- Two contacts on the nose of a robot sweeper take 29.2 V and 25 A from a charging dock: 2,000 a year.
- The dock's sprung shoe is 20 mm wide and 8 mm high. The robot may stop 10 mm off to either side and 3 mm off in height.
- The contact sits in a moulded pocket with round ends, 60.4 × 17.4 mm at its floor and 8 mm deep. It must stand at least 4 mm proud, so that the shoe never touches plastic.
- Behind the pocket's 3 mm floor there is room for M4 screws at two places, 32 mm apart. One of them also clamps the cable's ring terminal, against a brass sleeve 7 mm across and 3.5 mm long. The sleeve passes through the floor to the contact's back, so that the current and the screw's pull go through metal and not through plastic.
- The shoe slides on at each docking, several times a day, in dusty air.

The shoe and its stopping errors need a flat area 40 mm wide and 14 mm high. A bar of 60 × 17 mm with round ends fits the pocket with 0.2 mm to spare all round. It keeps its full height over 43 mm, and 15.4 mm of that height is flat inside the chamfer.

I mill it from copper and plate it with nickel, which stands up to rubbing and keeps the face from tarnishing. At 25 A the bar's 221 mm² section hardly warms.

The 13 mm thickness comes from the back. Two blind M4 threads are drilled 11 mm deep and leave 2 mm under the contact face, so no screw shows. Of the 13 mm, 8 lie in the pocket and 5 stand proud.

A 0.8 mm chamfer round the front edge lets the shoe ride on without catching.

The part in FreeCAD (millimetres):

```python
"""Charging contact."""

import FreeCAD as App
import Part
from FreeCAD import Vector

CONTACT_SIZE = (60, 17, 13)
CONTACT_PITCH = 32
CONTACT_CHAMFER, CONTACT_TAP = 0.8, (8.3, 11)


def both(points):
    """Each point, and its twin on the other side."""
    return [(side * p[0], *p[1:]) for p in points for side in (1, -1)]


def oval(size):
    radius = size[1] / 2
    u = size[0] / 2 - radius
    edges = [
        Part.LineSegment(Vector(-u, -radius, 0), Vector(u, -radius, 0)).toShape(),
        Part.Arc(Vector(u, -radius, 0), Vector(u + radius, 0, 0), Vector(u, radius, 0)).toShape(),
        Part.LineSegment(Vector(u, radius, 0), Vector(-u, radius, 0)).toShape(),
        Part.Arc(Vector(-u, radius, 0), Vector(-u - radius, 0, 0), Vector(-u, -radius, 0)).toShape(),
    ]
    return Part.Face(Part.Wire(edges))


def turned(*profile):
    """A round piece from its half section, (radius, z) all round."""
    points = [Vector(r, 0, z) for r, z in profile]
    face = Part.Face(Part.makePolygon(points + points[:1]))
    return face.revolve(Vector(0, 0, 0), Vector(0, 0, 1), 360)


def tapped_holes(plane, places, size, tapped, bored):
    """Blind threads under a plane, down to the drill's point."""
    core = {4: 1.65, 6: 2.5, 8: 3.4}[size]
    cutter = turned((0, 0), (size / 2, 0), (size / 2, -tapped), (core, -tapped), (core, 0.6 * core - bored), (0, -bored))
    return [cutter.transformed((plane * App.Placement(Vector(x, y, 0), App.Rotation())).toMatrix()) for x, y in places]


depth = CONTACT_SIZE[2]
contact = oval(CONTACT_SIZE).extrude(Vector(0, 0, depth))
top_edges = [e for e in contact.Edges if e.CenterOfMass.z > depth - 0.01]
contact = contact.makeChamfer(CONTACT_CHAMFER, top_edges)

underside = App.Placement(Vector(0, 0, 0), App.Rotation(Vector(1, 0, 0), 180))
for hole in tapped_holes(underside, both([(CONTACT_PITCH / 2, 0)]), 4, *CONTACT_TAP):
    contact = contact.cut(hole)

result = contact
Part.show(result)
```
